Two 7 x 19 x 6 bearings sit on a 7 mm shaft with a 2 mm spacer between their inner rings. Fork plates, held 15 mm apart by an arm whose width is true within 0.02 mm, clamp this stack from both sides with 9 kN. The stack is 1 mm short, half on each side, and this part fills one of those gaps.

The bearings can be up to 0.1 mm under their width, yet the plates must stay flat, so the fitter has to be able to make up the difference. The part should also keep grease in. The inner ring is 10.8 mm across. The outer ring doesn't turn with the shaft; its face starts at 16.6 mm diameter, and between the rings everything lies 0.3 mm back. Two per pivot, six pivots: 2,400 a year.

One washer can be both shim and shield. Nominally it is 0.5 mm thick, half the missing millimetre. The same outline is also cut from 0.55 and 0.6 mm strip, so the fitter measures each stack and its arm, and picks the pair that brings the stack within 0.025 mm of the arm's width.

The outside is 15.5 mm. That covers the balls but stays 0.55 mm inside the fixed ring's face, so nothing rubs, and the narrow gap holds the grease. The 7.1 mm bore slips over the shaft.

Hard-rolled 301 strip comes in even, exact thicknesses, doesn't rust and takes the clamp force without creeping. Laser cutting needs no tool and leaves the thickness alone. Tumbling takes off the burrs, which would otherwise hold the faces apart.

CAD program (build123d, mm):

```python
"""Grease shield. Clamped between an inner ring and the fork"""

from collections import namedtuple
from build123d import *

BearingSet = namedtuple("BearingSet", "bore outside race shoulder spacer")  # race: over the inner ring; shoulder: the housing's width between the outer rings, and so the spacer's width too; spacer: its diameter
POST_SET = BearingSet(7, 19, 10.8, 2, 13)
PIVOT_D = POST_SET.bore
PIVOT_W = 6
SPACER_PLAY = 0.1
SHIELD_D = 15.5  # a washer on each side of a pivot's two bearings, which keeps the grease in by a narrow gap to the outer ring
ARM_W = 15
SHIELD_T = (ARM_W - 2 * PIVOT_W - POST_SET.shoulder) / 2


def turned(profile):
    """A solid of revolution about z from (radius, z) corners."""
    with BuildPart() as part:
        with BuildSketch(Plane.XZ):
            Polygon(*profile, align=None)
        revolve(axis=Axis.Z)
    return part.part


outer = SHIELD_D
bore = PIVOT_D + SPACER_PLAY
z0 = 0
z1 = SHIELD_T

result = turned([(bore / 2, z0), (outer / 2, z0), (outer / 2, z1), (bore / 2, z1)])
```
